This lower part of a bottling gantry's leg also carries the switch cabinet. Heights are from its lower end, on the centreline of the front face unless stated.
- It is welded to a foot plate, whose 14 mm hole drains it, and, at 98 on its back, to a cross tube. An upper column, 80 mm square, stands on its top at 1790. Plates 10 mm thick on front and back join the two with M12 through-bolts at 1655 and 1745.
- The cabinet, 33 kg, hangs on M10 through-bolts at 1050 and 1550, which are tightened fully.
- M4 screws hold a cable strip at 510 and 980, and a clip at 465, 15 mm left of centre. Nothing behind them can be reached.
- The whole leg is 3690 high and carries 3 kN, with 75 N sideways at the top. A beam holds the top square; the foot may turn. Sway stays under 10 mm.
- The floor is hosed. 15 a year.

Sway sets the section, not strength. Square tube of 80 x 80 x 4 has about 1.1 million mm⁴. With the foot turning, 75 N over 3690 mm moves the top by FL³/3EI = 5.4 mm. Even as a free mast the leg buckles only at about 42 kN, against 3 kN.

It is S235 tube, sawn to 1790, drilled and tapped, then painted after welding. The 80 mm outside matches the upper column, so the two butt and the splice plates lie flat.

The M10 bolts would squeeze the tube when fully tightened. Their holes are 16.5 mm in the front wall and 11 mm in the back one, so that a crush sleeve can enter and bear on the far wall. The splice holes are plain 13.5 mm, since the plates spread a light clamp to the side walls. They can't spread a full one: an M12 of class 8.8 then pulls about 38 kN, and over the 76 mm between the walls that bends its 90 mm of plate at some 570 MPa, against a yield of 235. So the splice bolts are tightened to 25 N m only, which gives about 10 kN and 150 MPa. Under so light a clamp plain nuts can shake loose as the hoist travels, so thread locker must hold them. The 4 mm wall gives an M4 screw more than five turns of thread, so the small fittings need no nuts inside.

The part in CadQuery (millimetres):

```python
"""Cabinet column. The solid's z = 0 is its lower end, and its front faces -Y.
SPLICE_Z, CABINET_Z, WIREWAY_SCREWS and GUN_Z are heights over the floor, which lies FOOT_TOP below that end."""

import cadquery as cq

CLEAR = {10: 11, 12: 13.5}
CRUSH = {10: (16, 2.5)}  # diameter and wall of the sleeve round a bolt that crosses a tube
COLUMN = 80
COLUMN_WALL = 4
FOOT_TOP = 80
SPLICE_Z = 1870
SPLICE_HOLES = (45, 135)
CABINET_Z = 1380
MOUNT_BOLT = 250
WIREWAY_SCREWS = (590, 1060)
GUN_X, GUN_Z = -15, 545
BOTH = (-1, 1)


def drill(d, spots, deep):
    """Cutters that run from the column's front face towards +Y; spots are (x, z)."""
    return cq.Workplane("XZ", origin=(0, -COLUMN / 2, 0)).pushPoints(spots).circle(d / 2).extrude(-deep)


def hollow_section(w, h, wall, deep):
    """EN 10219 tube along z."""
    bore = cq.Workplane("XY").rect(w - 2 * wall, h - 2 * wall).extrude(deep).edges("|Z").fillet(wall)
    return cq.Workplane("XY").rect(w, h).extrude(deep).edges("|Z").fillet(2 * wall).cut(bore)


def sleeved_holes(column, d, spots, across, wall):
    """Bolt holes across a tube; the first wall lets the crush sleeve in."""
    return column.cut(drill(CLEAR[d], spots, across)).cut(drill(CRUSH[d][0] + 0.5, spots, wall))


def lower_column():
    long = SPLICE_Z - FOOT_TOP
    tube = hollow_section(COLUMN, COLUMN, COLUMN_WALL, long)
    return tube.cut(drill(CLEAR[12], [(0, long - z) for z in SPLICE_HOLES], COLUMN))


def make_cabinet_column():
    column = lower_column()
    mounts = [(0, CABINET_Z + s * MOUNT_BOLT - FOOT_TOP) for s in BOTH]
    column = sleeved_holes(column, 10, mounts, COLUMN, COLUMN_WALL)
    tapped = [(0, z) for z in WIREWAY_SCREWS] + [(GUN_X, GUN_Z)]
    return column.cut(drill(4, [(x, z - FOOT_TOP) for x, z in tapped], COLUMN_WALL))


result = make_cabinet_column()
```
